A tracked mower steered from a distance will run into trees, and this part takes the blow across its front. Four M8 bolts hold it, at 214 and 258 mm on each side of the centreline, all at one height; each passes through a welded-in sleeve of 14 mm outside diameter. Behind it, two frame rails bear on its rear face from 269 to 309 mm each side, and between them a cross member holds the bolts' rivet nuts, whose heads stand 1.5 mm proud and back the sleeves. The tracks lie from 318 to 468 mm each side, and it should shield most of their width without making the machine wider than 1,050 mm. The tracks can push with 1,000 N against a trunk, anywhere along the front. It lives outdoors, and 600 are needed a year.

A tree can meet the front anywhere, so the bumper is one piece from end to end: 40 x 20 x 2 rectangular tube in S235, bent at both ends, drilled in a jig and painted.

- **Reach:** the ends stand at 465 mm each side, over nearly the whole track, and make 930 mm in all.
- **Ends:** bent back with a 75 mm radius and a 12 mm straight tail, so that a trunk slides off instead of catching.
- **Tracks:** the bumper stands 15 mm ahead of the rivet nuts' heads, on a spacer at each bolt. Straight against the heads, its face would lead a new track's lugs by only 2 mm, so beyond about 400 mm, where the ends bend back, an upright trunk would meet the track first; with the idler 10 mm forward to take up wear, the lugs would stand 8 mm ahead of the whole face. The frame's designer is therefore asked for rails 15 mm longer at the front, so that they still bear on the rear face, and for four spacers 15 mm long, 14 mm outside and 9 mm inside, between the sleeves and the rivet nuts; the bolts become M8 x 55 in place of M8 x 40. The face then leads the lugs by 7 mm with the idler fully forward, and the bumper shields the track out to 414 mm, over 96 of its 150 mm, at every setting of the idler. Further out a trunk can still meet the track first. The machine grows 15 mm longer.
- **Strength:** the section modulus is about 1,380 mm³. In the middle, 1,000 N over the 428 mm between the inner bolts gives 107 N m and 78 MPa. At the corner, 156 mm outside the rail, it gives 156 N m and 113 MPa. Yield is 235.
- **Bolt holes:** 14 mm through both walls for the sleeves, since a bolt alone would crush the 2 mm walls.

The part in build123d (millimetres):

```python
"""Bumper."""

from build123d import *

SUB = Mode.SUBTRACT
X, Y, Z = Vector(1, 0, 0), Vector(0, 1, 0), Vector(0, 0, 1)
NOSE_R = 3
BUMPER_D, BUMPER_H, BUMPER_WALL, BUMPER_HALF, BUMPER_R, BUMPER_TAIL = 20, 40, 2, 455, 75, 12
BUMPER_BOLT_XS = (-258, -214, 214, 258)
CRUSH_D = 14


def at(point, way=Z, x_way=None):
    """The place whose z axis runs along way."""
    way = Vector(way)
    return Plane(point, x_way or (Y if abs(way.X) > 0.9 else X), way).location


def peg(start, way, d, length, mode=Mode.ADD):
    """Adds a cylinder that runs from start along way."""
    add(Solid.make_cylinder(d / 2, length, Plane(at(start, way))), mode=mode)


def across(y):
    """A sketch plane at y with x and z as its axes; it faces forward."""
    return Plane.XZ.offset(-y)


with BuildPart() as bumper:
    with BuildLine() as path:
        FilletPolyline((-BUMPER_HALF, BUMPER_R + BUMPER_TAIL), (-BUMPER_HALF, 0), (BUMPER_HALF, 0), (BUMPER_HALF, BUMPER_R + BUMPER_TAIL), radius=BUMPER_R)
    with BuildSketch(across(BUMPER_R + BUMPER_TAIL)):
        with Locations((-BUMPER_HALF, 0)):
            RectangleRounded(BUMPER_D, BUMPER_H, NOSE_R)
            RectangleRounded(BUMPER_D - 2 * BUMPER_WALL, BUMPER_H - 2 * BUMPER_WALL, NOSE_R - BUMPER_WALL, mode=SUB)
    sweep(path=path.line)
    for x in BUMPER_BOLT_XS:
        peg((x, -BUMPER_D / 2, 0), Y, CRUSH_D, BUMPER_D, SUB)

result = bumper.part
```
